Left half of the top arm of a scissor lift on a sewer crawler. Both halves meet on the arm's centre plane and enclose a cable.

- Datum: the rear pin's axis, on the centre plane.
- Rear pin: 8 mm, in a flanged bush 10 mm outside. The outer link's inner face is 27.5 mm from the centre.
- A sliding pin in a 10 mm bush travels from 212 to 326 mm forward at pin height. Sleeves 12 mm across surround that pin from 8 mm out. Links 19.4 mm high there run from 22.5 to 26.5 mm out.
- Camera bracket: its cheeks lie along the arm's sides, with screws 265 mm forward and 31.5 up, and 202 forward and 19.8 up. Its floor lies 15.5 mm up, ahead of 278 mm.
- Cover: a 1.5 mm sheet that lies on the arm 38 mm up and ends 256 mm forward. An M3 screw holds it to this half, 273 mm forward and 22 to the left.
- Camera socket: its back, 17 mm across and centred 1.5 mm up, reaches to 353 mm forward. The cable enters it there.
- Cable: 4 mm, in at the rear 17.5 mm up, out at the front 1.5 mm up.
- The arm carries about 4 kg, centred 480 mm forward.
- Wet. 150 a year.

The cable has to drop 16 mm along the arm and dodge the slider's slot, which no drilled hole can do. With the arm split on its centre plane, a cutter mills half of a 6 mm channel into each face. I use 6061.

The body is 26.5 mm wide, 1 mm clear of the link. Along the slider's travel only a keel 7 mm wide reaches down, so it passes between the sleeves; everything wider starts 11 mm above the pin line, over the links. The slot is 10.1 mm high, with nearly 4 mm of metal below it and 2.7 mm between it and the cable channel.

At full lift the load bends the arm over the slider with 39 N × 268 mm = 10.5 N m. The wide upper part alone, 53 by 12.5 mm with both halves, takes that at under 10 MPa.

Two dowel holes of 4.02 mm line the halves up. As drawn both are round, 125 mm apart, and leave an m6 dowel only about 0.01 mm of play, so a small error in their spacing keeps the halves from closing. Before it is made, the front hole must become a slot 4.02 mm wide and 4.5 mm long, along the arm. Counterbored and countersunk holes let all the joining screws enter from this side.

The model, in CadQuery:

```python
"""Left beam. The origin lies on the centre plane at pin height, 170 mm forward of the rear pin; -x is forward, -y left and z up."""

from math import acos, cos, radians, sin, tan
import cadquery as cq

PITCH = {2: 0.4, 2.5: 0.45, 3: 0.5, 4: 0.7, 5: 0.8, 6: 1, 8: 1.25}
CLEARANCE = {2: 2.4, 2.5: 2.9, 3: 3.4, 4: 4.5, 5: 5.5, 6: 6.6, 8: 9}
COUNTERBORE = {2: 4.2, 2.5: 5, 3: 6, 4: 7.5}
DRILL_POINT, TIGHT = 140, 0.02  # this half's dowel holes are this much over size, so that it slides onto the dowels
LINK = 330
LINK_LOW = 9
LINK_HIGH = 50
PIVOT_X = 170
BUSH_D = 10
SLIDER_LOW, SLIDER_HIGH = (PIVOT_X - LINK * cos(radians(a)) for a in (LINK_LOW, LINK_HIGH))
BEAM_HALF, KEEL_HALF, BEAM_TOP, BEAM_BOTTOM, KEEL_BOTTOM, BEAM_FRONT, BEAM_END, KEEL_END = 26.5, 7, 23.5, 3.5, -9, -108, 182, -22
CARRIER_X = -194
CARRIER_BOTTOM = 15.5
CARRIER_TOP = 39.5
TONGUE_END = -86
SHEET = 1.5
ARM_COVER_SCREWS = [(x, y) for x in (-184, -103) for y in (-22, 22)]
CARRIER_SCREWS = [(-95, 31.5), (-32, 19.8)]
BEAM_SCREWS, KEEL_SCREWS, BEAM_DOWELS = [(-68, 18.5), (88, 9.5)], [(-170, -3.5), (-29, -3)], [(20, 8.5), (145, 8.5)]
BEAM_END_SCREW, SEAM_HALF, SEAM_MOUTH, MOUTH_DEPTH = (175.5, 11), 0.8, [(-24, 8), (-3, 8), (28, 0.8)], 2  # the seam along the top opens toward the front
WIREWAY = [(-190, 1.5), (-180.5, 1.5, 22), (-162, 10.8, 22), (-25, 10.8, 40), (15, 17.5, 40), (190, 17.5)]
WELL = 11
KEEL_FRONT = CARRIER_X + WELL + 0.5


def chain(path, corners):
    """Edges on the workplane through corners (u, v) or (u, v, fillet); the first corner is sharp."""
    points = [cq.Vector(c[0], c[1]) for c in corners]
    path = path.moveTo(points[0].x, points[0].y)
    for k in range(1, len(corners)):
        p = points[k]
        if len(corners[k]) == 2:
            path = path.lineTo(p.x, p.y)
            continue
        a, b = (points[k - 1] - p).normalized(), (points[(k + 1) % len(points)] - p).normalized()
        half, size = acos(a.dot(b)) / 2, corners[k][2]
        run = size / tan(half)
        start, end = p + a * run, p + b * run
        crown = p + (a + b).normalized() * (size / sin(half) - size)
        path = path.lineTo(start.x, start.y).threePointArc((crown.x, crown.y), (end.x, end.y))
    return path


def side_plane(y):
    """Sketches on it are drawn in x and z, and extrude toward -y."""
    return cq.Workplane("XZ", origin=(0, y, 0))


def sink(mouths, steps):
    """Round tools below the points of a workplane; steps are (radius, depth)."""
    profile = [(0, 0), *[(r, -depth) for r, depth in steps]]
    tool = cq.Workplane("XZ").polyline(profile).close().revolve(360, (0, 0, 0), (0, 1, 0)).val()
    return mouths.eachpoint(lambda place: tool.moved(place), True)


def point_of(d, depth):
    return [(d / 2, depth), (0, depth + d / 2 / tan(radians(DRILL_POINT / 2)))]


def drill(mouths, d, depth):
    return sink(mouths, [(d / 2, 0), *point_of(d, depth)])


def tap(mouths, m, grip):
    """Blind threads for screws that go in by grip."""
    core, depth = round(m - PITCH[m] + 0.001, 1 if m > 3 else 2), grip + 1.5 * PITCH[m] + 0.1
    return sink(mouths, [(m / 2, 0), (m / 2, depth), (core / 2, depth), *point_of(core, depth + 1.5 * PITCH[m] + 0.1)])


top = [(BEAM_END, BEAM_TOP), (-76, BEAM_TOP, 5.5), (TONGUE_END + 2, CARRIER_TOP - SHEET), (BEAM_FRONT, CARRIER_TOP - SHEET)]
rear = [(PIVOT_X - 14, BEAM_BOTTOM, 5.5), (PIVOT_X - 8, KEEL_BOTTOM, 6), (BEAM_END, KEEL_BOTTOM, 9)]
corner_relief = [(BEAM_FRONT, CARRIER_BOTTOM + 6.6), (BEAM_FRONT + 3.3, CARRIER_BOTTOM + 6.6, 3.2), (BEAM_FRONT + 3.3, CARRIER_BOTTOM, 3.2)]
profile = [*top, *corner_relief, (KEEL_FRONT, CARRIER_BOTTOM), (KEEL_FRONT, KEEL_BOTTOM + 2), (KEEL_FRONT + 6, KEEL_BOTTOM), (KEEL_END, KEEL_BOTTOM),
           (KEEL_END, BEAM_BOTTOM, 2.7), *rear]
beam = chain(side_plane(0), profile).close().extrude(BEAM_HALF)

relief = [(CARRIER_X, KEEL_BOTTOM), (KEEL_END + 3, KEEL_BOTTOM), (KEEL_END + 3, BEAM_BOTTOM), (KEEL_END - 5, 11, 8.5), (BEAM_FRONT, 11), (BEAM_FRONT, CARRIER_TOP), (CARRIER_X, CARRIER_TOP)]
beam = beam.cut(chain(side_plane(-KEEL_HALF), relief).close().extrude(BEAM_HALF))

slider_slot = (
    side_plane(0)
    .center((SLIDER_LOW + SLIDER_HIGH) / 2, 0)
    .slot2D(SLIDER_HIGH - SLIDER_LOW + BUSH_D + 1, BUSH_D + 0.1)
    .extrude(KEEL_HALF)
)
beam = beam.cut(slider_slot)
beam = beam.cut(chain(side_plane(0), WIREWAY).offset2D(3).extrude(3))

seam = (
    cq.Workplane("XY")
    .box(BEAM_END + 9 + 66, SEAM_HALF, 10, centered=False)
    .edges("|Y")
    .fillet(2.7)
    .translate((-66, -SEAM_HALF, BEAM_TOP - 1))
)
beam = beam.cut(seam)

(front, wide), knee, tip = SEAM_MOUTH
mouth = [(front, 0), (front, -wide, 6), (knee[0], -knee[1], 20), (tip[0], -tip[1]), (tip[0] + 3.5, -0.1), (tip[0] + 3.5, 0)]
beam = beam.cut(chain(cq.Workplane("XY", origin=(0, 0, BEAM_TOP)), mouth).close().extrude(-MOUTH_DEPTH))

cover_screws = [(x, y) for x, y in ARM_COVER_SCREWS[2:] if y < 0]
beam = beam.cut(tap(cq.Workplane("XY", origin=(0, 0, CARRIER_TOP - SHEET)).pushPoints(cover_screws), 3, 4.5))
beam = beam.cut(tap(side_plane(-BEAM_HALF).pushPoints(CARRIER_SCREWS), 3, 7))
beam = beam.cut(drill(cq.Workplane("ZX").pushPoints([(z, x) for x, z in BEAM_DOWELS]), 4 + TIGHT, 8))

beam = (
    beam.copyWorkplane(side_plane(-BEAM_HALF))
    .pushPoints([(PIVOT_X, 0)])
    .hole(BUSH_D)
    .copyWorkplane(side_plane(-BEAM_HALF))
    .pushPoints(BEAM_SCREWS)
    .cboreHole(CLEARANCE[4], COUNTERBORE[4], 4.5)
    .copyWorkplane(side_plane(-BEAM_HALF))
    .pushPoints([BEAM_END_SCREW])
    .cboreHole(CLEARANCE[3], COUNTERBORE[3], 3.5)
    .copyWorkplane(side_plane(-KEEL_HALF))
    .pushPoints(KEEL_SCREWS)
    .cskHole(CLEARANCE[3], 2 * 1.12 * 3, 90)
)

result = beam
```
